A pan head's lower bearing and its gearmotor share one carrier, screwed up against a ledge in the housing. Origin: pan axis at the ledge; x toward the motor, depths downward; mm.

- Bearing 10 x 19 x 5, lower face at depth 8, pushed upward with 15 N; 54 N radial.
- Gearmotor: 16 diameter, axis at x = 21, face at depth 2.5; 5 mm boss 1.5 high; M2 threads at y = ±5.5. Gear force 30 N.
- Stop ring in the top 2 mm: 25 diameter, tab to radius 16.1, 9 degrees each side of -x. It swings 23 degrees each way onto 4 mm cord buffers, 3.5 long, at radius 14.7; 31 N at stall.
- Housing: M2.5 threads at (8.5, ±16.3) and (26, ±12); 2.5 dowels at (13.6, ±13).
- Below: M2 studs, 3 long, at (-15.3, 0) and (18.5, ±14.5).
- Room: radius 19.5, less bosses of radius 3.3 at (-6, ±18.5); sides ±19.5 to x = 20, ±15.7 from x = 26; front x = 30.5.
- 400 a year.

The gears run well only if bearing and motor keep their 21 mm centre distance, so I mill both seats from below in one set-up, in 6061. The bearing seat is 18.99 mm. The motor is located by its 5 mm boss; the 16.2 mm pocket round its body only clears it.

The thickness is a stack: 5 mm of bearing, a 1 mm web as its shoulder, and 2 mm for the stop ring, which makes 8. Over the motor 2.5 mm remains, enough for countersunk M2 screws that lie flush under the gears.

The ring's bed is 25.3 mm across, with an arc for the tab. The buffers stand 39.8 degrees either side of -x: 9 for half the tab, 23 of swing and 7.8 for the buffer's own radius. They press into 3.9 mm seats, and the arc's ends back them up.

The outline follows the housing wall with a 0.5 mm gap, and 2.52 mm holes slide over the dowels.

CAD program (build123d, mm):

```python
"""Motor plate. Holds lower bearing and gearmotor at their centre distance

Built upward from its lower face: z = 0 lies at depth 8, and the ledge at z = 8.
The constants that end in _Z are heights in the whole product, where the ledge is at 41.5.
"""

import math
from build123d import *

BASE_FRONT = 43.5
EDGE = 0.4  # lead-ins
SHELL_SCREWS = [(x, s * y) for x, y in ((-6, 18.5), (29.3, 19.5)) for s in (-1, 1)]
ROOM_R, MOUTH_Y, ROOM_TAPER, ROOM_FILLET, SCREW_BOSS_R = 19.5, 15.7, (20, 26), 5.2, 3.3
ROOM_END = BASE_FRONT + 8  # the rooms' outlines run out past the open end
LEDGE_Z = 41.5
DOWEL_SLIP = 2.52
BEARING_W = 5
BEARING_SHOULDER_D = 17
BEARING_SEAT = 18.99
LOWER_BEARING_Z = 33.5
MODULE = 0.5
WHEEL_TEETH = 60
PINION_TEETH = 24
MOTOR_X = MODULE * (WHEEL_TEETH + PINION_TEETH) / 2
MOTOR_Z = 39
MOTOR_D = 16
MOTOR_BOSS_D = 5
MOTOR_SCREW_Y = 5.5
PLATE_GAP, PLATE_FRONT = 0.5, 30.3
PLATE_T = LEDGE_Z - LOWER_BEARING_Z
PLATE_SCREWS = [(x, s * y) for x, y in ((8.5, 16.3), (26, 12)) for s in (-1, 1)]
PLATE_DOWELS = [(13.6, s * 13) for s in (-1, 1)]
RING_D = 25
RING_T = 2
RING_PLAY = 0.15
RING_SWING = 23
TAB_ANGLE = 9
RING_FILLET = 1.1
BUFFER_R = 14.7
BUFFER_D = 4
BUFFER_L = 3.5
BUFFER_SEAT = 3.9
BUFFER_PLAY = 0.1
TAB_ROOM_R = BUFFER_R + BUFFER_D / 2 + BUFFER_PLAY
BUFFER_ANGLE = TAB_ANGLE + RING_SWING + math.degrees(math.asin(BUFFER_D / 2 / BUFFER_R))
MAIN_POSTS = [(-15.3, 0), (18.5, -14.5), (18.5, 14.5)]
PITCH = {2: 0.4, 2.5: 0.45, 3: 0.5}
CORE = {2: 1.6, 2.5: 2.05, 3: 2.5}
CLEAR = {2: 2.2, 2.5: 2.7, 3: 3.3}
POST_TAP = 3.8
FROM_BELOW = (180, 0, 0)


def polar(r, angle):
    return r * math.cos(math.radians(angle)), r * math.sin(math.radians(angle))


def turned(*profile):
    """A solid of revolution about z through (radius, z) points."""
    return Solid.revolve(Face(Wire.make_polygon([(r, 0, z) for r, z in profile])), 360, Axis.Z)


def tap_drill_depth(d, depth):
    return depth + 2 * PITCH[d]


def tapped(d, depth):
    """A blind metric thread from z = 0 downward, over its core hole."""
    core, end = CORE[d] / 2, tap_drill_depth(d, depth)
    return turned((0, 0), (d / 2, 0), (d / 2, -depth), (core, -depth), (core, -end), (0, -end - 0.6 * core))


def seat(d, depth, lead=EDGE):
    """A flat-bottomed bore from z = 0 downward, with a lead-in."""
    return turned((0, 0), (d / 2 + lead, 0), (d / 2, -lead), (d / 2, -depth), (0, -depth))


def corners_near(sketch, *spots):
    return [sketch.vertices().sort_by_distance((*spot, 0))[0] for spot in spots]


def sector(r, middle, half_angle):
    with BuildSketch() as s:
        with BuildLine():
            Polyline(polar(r, middle + half_angle), (0, 0), polar(r, middle - half_angle))
            CenterArc((0, 0), r, middle - half_angle, 2 * half_angle)
        make_face()
    return s.sketch


def room_outline(gap=0.0, front=ROOM_END):
    """The housing's room, drawn in by the gap and ended at the given front."""
    r, mouth, (taper_from, taper_to) = ROOM_R - gap, MOUTH_Y - gap, ROOM_TAPER
    boss, blend = Vector(SHELL_SCREWS[1]), ROOM_FILLET - gap
    inner, apart = ROOM_R - ROOM_FILLET, SCREW_BOSS_R + ROOM_FILLET  # the blends' centres: from the wall's middle, and from the screw
    angle = math.degrees(math.atan2(boss.Y, boss.X) + math.acos((inner ** 2 + boss.length ** 2 - apart ** 2) / (2 * inner * boss.length)))
    centres = [Vector(polar(inner, angle)), Vector(boss.X + math.sqrt(apart ** 2 - (boss.Y - inner) ** 2), inner)]
    rear, fore = (c + (boss - c) * blend / apart for c in centres)
    with BuildSketch() as s:
        with BuildLine():
            RadiusArc((-r, 0), polar(r, angle), r)
            RadiusArc(polar(r, angle), rear, blend)
            RadiusArc(rear, fore, -SCREW_BOSS_R - gap)
            RadiusArc(fore, (centres[1].X, r), blend)
            Polyline((centres[1].X, r), (taper_from - gap / 3, r), (taper_to - gap / 3, mouth), (front, mouth), (front, 0))
            mirror(about=Plane.XZ)
        make_face()
        fillet(corners_near(s, *[(x, k * y) for x, y in ((taper_from, r), (taper_to, mouth)) for k in (-1, 1)]), blend)
    return s.sketch


def tab_room_outline():
    """The stop ring's bed, with the arc in which its tab swings; the arc's ends back the two buffers."""
    end_r = TAB_ROOM_R - BUFFER_R
    half_angle = BUFFER_ANGLE + math.degrees(math.asin(end_r / BUFFER_R))
    with BuildSketch() as s:
        add(sector(TAB_ROOM_R, 180, half_angle))
        fillet(s.vertices().group_by(Axis.X)[0], end_r)
        Circle(RING_D / 2 + RING_PLAY)
        fillet(corners_near(s, *[polar(RING_D / 2 + RING_PLAY, 180 + k * half_angle) for k in (-1, 1)]), RING_FILLET)
    return s.sketch


BUFFER_SPOTS = [polar(BUFFER_R, 180 + s * BUFFER_ANGLE) for s in (-1, 1)]
MOTOR_SCREWS = [(MOTOR_X, s * MOTOR_SCREW_Y) for s in (-1, 1)]
MOTOR_SINK_D = 4.5  # ISO 10642 M2

with BuildPart() as plate:
    extrude(room_outline(PLATE_GAP, PLATE_FRONT), PLATE_T, dir=(0, 0, 1))
    add(seat(BEARING_SEAT, BEARING_W), rotation=FROM_BELOW, mode=Mode.SUBTRACT)
    Hole(BEARING_SHOULDER_D / 2)
    with Locations((MOTOR_X, 0)):
        add(seat(MOTOR_D + 0.2, MOTOR_Z - LOWER_BEARING_Z), rotation=FROM_BELOW, mode=Mode.SUBTRACT)
        Hole(MOTOR_BOSS_D / 2)
    extrude(Plane.XY.offset(PLATE_T) * tab_room_outline(), RING_T, both=True, mode=Mode.SUBTRACT)
    with Locations(*[(*p, PLATE_T) for p in BUFFER_SPOTS]):
        Hole(BUFFER_SEAT / 2, BUFFER_L)
    with Locations(*[(*p, PLATE_T) for p in MOTOR_SCREWS]):
        CounterSinkHole(CLEAR[2] / 2, MOTOR_SINK_D / 2, counter_sink_angle=90)
    with Locations(*PLATE_SCREWS):
        Hole(CLEAR[2.5] / 2)
    with Locations(*[(*p, PLATE_T) for p in PLATE_DOWELS]):
        add(seat(DOWEL_SLIP, PLATE_T, 0.3), mode=Mode.SUBTRACT)
    with Locations(*MAIN_POSTS):
        add(tapped(2, POST_TAP), rotation=FROM_BELOW, mode=Mode.SUBTRACT)

result = plate.part
```
